Two ears carry the robot's cutting head on the ends of the lifting arms, one on the outer side of each arm. The same ear should fit both sides, so 40 a year.

Datums: the rear face of the head's back wall, and the arm's centre line, which meets it square. Each arm takes two 13 mm fitted bolts on its centre line, 129 and 178 mm behind the wall. A 2 mm shim lies between arm and ear. The wall offers flat steel from 34 mm above the line to 146 mm below it.

On the right, the cutter motor lies across the ear's plane. Its body is 84 mm across, with its axis 56 mm behind the wall and 3 mm below the line, and it can shift 4 mm rearward.

If the lift stalls with the lip under a ledge, the lip is pulled down with 1.5 kN, 254 mm ahead of the wall. The ears share that. Everything gets wet.

The motor stands exactly where a straight bracket would go, so the ear has to pass underneath it. From the bolts it drops down and forward, and meets the wall between 52 and 140 mm below the arm's line. With the motor shifted fully back there are still about 4 mm between them.

That detour makes the bend the weak point. The ear is about 55 mm deep there. Half of 1.5 kN, 346 mm behind the lip, gives 260 N·m, and in 10 mm plate that is 50 MPa. Stainless 304 carries it easily and welds to the head. The 88 mm weld on the wall sees less.

It is a flat laser-cut piece, so turning it over serves the other side. Corners away from the wall have 14 mm radii. The bolt holes get their final size last: with the welded head clamped to the arms, they are drilled and reamed through both, so the fitted bolts have no play.

The model, in build123d:

```python
"""Head ear.

x runs rearward and y up from the lift's pivot, which lies 874 mm behind the wall's rear face and 40 mm above the arm's centre line.
"""

from build123d import *

LUG_T = 10
RAIL = 40
ARM_BOLTS = (696, 745)
FITTED_BOLT = (13, 47.5, 70)
BACK_AT, BACK_T = 525, 12
CASING_AT = BACK_AT + BACK_T
CASING_L = 60
ELBOW_R = 95
NECK_L = 65
FLANGE_T = 10
GASKET_GAP = 2
FLANGE_AT = CASING_AT + CASING_L + NECK_L
ELBOW_AT = FLANGE_AT + 2 * FLANGE_T + GASKET_GAP
RISER_AT = ELBOW_AT + ELBOW_R
BACK_Y = -RISER_AT - ELBOW_R
HEAD_EAR = [(-660, -14), (-768, -14), (-768, -60), (-795, -92), (BACK_Y, -92), (BACK_Y, -180), (-840, -180), (-672, -88)]


def holes(points, d):
    """Round holes in the sketch that is being drawn."""
    with Locations(*points):
        Circle(d / 2, mode=Mode.SUBTRACT)


SLEEVE_BORE = FITTED_BOLT[0] + 0.02
HEAD_BOLTS = [(-at, -RAIL) for at in ARM_BOLTS]

with BuildPart() as p:
    with BuildSketch() as outline:
        Polygon(*HEAD_EAR, align=None)
        fillet([v for v in outline.vertices() if v.X > BACK_Y + 1], 14)
        holes(HEAD_BOLTS, SLEEVE_BORE)
    extrude(amount=LUG_T)

result = p.part
```
